A 2.5 mm ceramic ferrule with a slanted tip has to float in its plug without turning more than 2° either way. This piece carries it. Take the forward stop face as zero; the stop has a 2.7 hole. The ferrule's rear end lies at 2.2. A hexagonal hole, 3.73 across flats before 3 µm of nickel, guides from 0.8 to 2.5. A spring, 3.1 inside and 4.1 outside, presses from 2.7 and is 5.0 long as fitted. At 7.7 stands a fixed face with a 2.4 bore that narrows to 2.0; it must stop the piece after 1.0 mm of travel. A PTFE tube, 1.2 bore and 0.1 wall, is pushed on behind and leads in epoxy and a 0.9 buffered fibre. Spring load reaches 11 N. 500,000 are needed yearly.

The ferrule's seat and the keying flats decide this part. I turn it from C360 brass, with seat and tail in one set-up so that they run true, then mill the hexagon and plate it with nickel.

The hexagon is 3.66 across flats and 2.7 long. With 3 µm of nickel on both hexagons the play is 0.058, or about 1.6° of turn either way, and the pressed-in ferrule takes up a little of it. Its front edge is coned to lead it in. The seat is 2.485, a press of 0.015 on the ferrule before plating, and 2.2 deep.

A 2.9 tail guides the spring from inside and ends at 6.7, exactly 1.0 short of the fixed face. Behind it a nipple of 1.35, coned to 1.15 at its end, stretches the tube and holds it. With the tube on it is 1.54 across and clears the 2.0 bore. A 1.0 hole lets the buffer and epoxy through.

CAD program (CadQuery, mm):

```python
"""FC holder."""

from math import cos, radians
import cadquery as cq

EDGE, LEAD = 0.2, 0.3  # broken edges, and lead-ins of fits
STROKE = 1
SEAT_GRIP = 0.015
NIPPLE_D, NIPPLE_L, NIPPLE_TIP_D, GLUE_BORE = 1.35, 1.4, 1.15, 1  # the coned nipple that holds the guide tube
FC_FERRULE_D = 2.5
FC_FERRULE_L = 10.5
FC_FERRULE_Z = -4
FC_HOLDER_Z, FC_HOLDER_HEX, FC_HOLDER_HEX_L, FC_TAIL_D = 4.3, 3.66, 2.7, 2.9  # the hexagon still slides once plated, with the ferrule pressed in and its hole squeezed a little by a ring pressed on round it
FC_SPRING = dict(wire=0.5, outer=4.1, active_coils=4, free_length=7.7, fitted_length=5)
FC_SEAT_D, FC_SEAT_L = FC_FERRULE_D - SEAT_GRIP, FC_FERRULE_Z + FC_FERRULE_L - FC_HOLDER_Z
FC_TAIL_END = FC_HOLDER_HEX_L + FC_SPRING["fitted_length"] - STROKE


def section(*corners):
    """Half section of a round piece, from (diameter, z) corners."""
    return cq.Workplane("XZ").polyline([(d / 2, z) for d, z in corners]).close()


def full(*contour):
    """Half section from the axis out to a contour."""
    return section((0, contour[0][1]), *contour, (0, contour[-1][1]))


def across_corners(flats):
    return flats / cos(radians(30))


def ferrule_carrier(nose, flats, flange_l, tail_d, tail_end, seat):
    """A hexagon flange with the ferrule's seat, the tail that guides the spring, and the nipple for the guide tube."""
    end = tail_end + NIPPLE_L
    nipple = [(NIPPLE_D, tail_end), (NIPPLE_D, end - LEAD), (NIPPLE_TIP_D, end)]
    body = full(
        *nose, (across_corners(flats), flange_l), (tail_d, flange_l), (tail_d, tail_end), *nipple
    ).revolve(360, (0, 0), (0, 1))
    bore = full(*seat, (GLUE_BORE, seat[-1][1]), (GLUE_BORE, end)).revolve(360, (0, 0), (0, 1))
    hexagon = cq.Workplane("XY").polygon(6, across_corners(flats)).extrude(end)
    return body.cut(bore).intersect(hexagon)


nose = [(FC_HOLDER_HEX - EDGE, 0), (across_corners(FC_HOLDER_HEX), LEAD)]
seat = [(FC_SEAT_D + 2 * EDGE, 0), (FC_SEAT_D, LEAD), (FC_SEAT_D, FC_SEAT_L)]

result = ferrule_carrier(nose, FC_HOLDER_HEX, FC_HOLDER_HEX_L, FC_TAIL_D, FC_TAIL_END, seat)
```
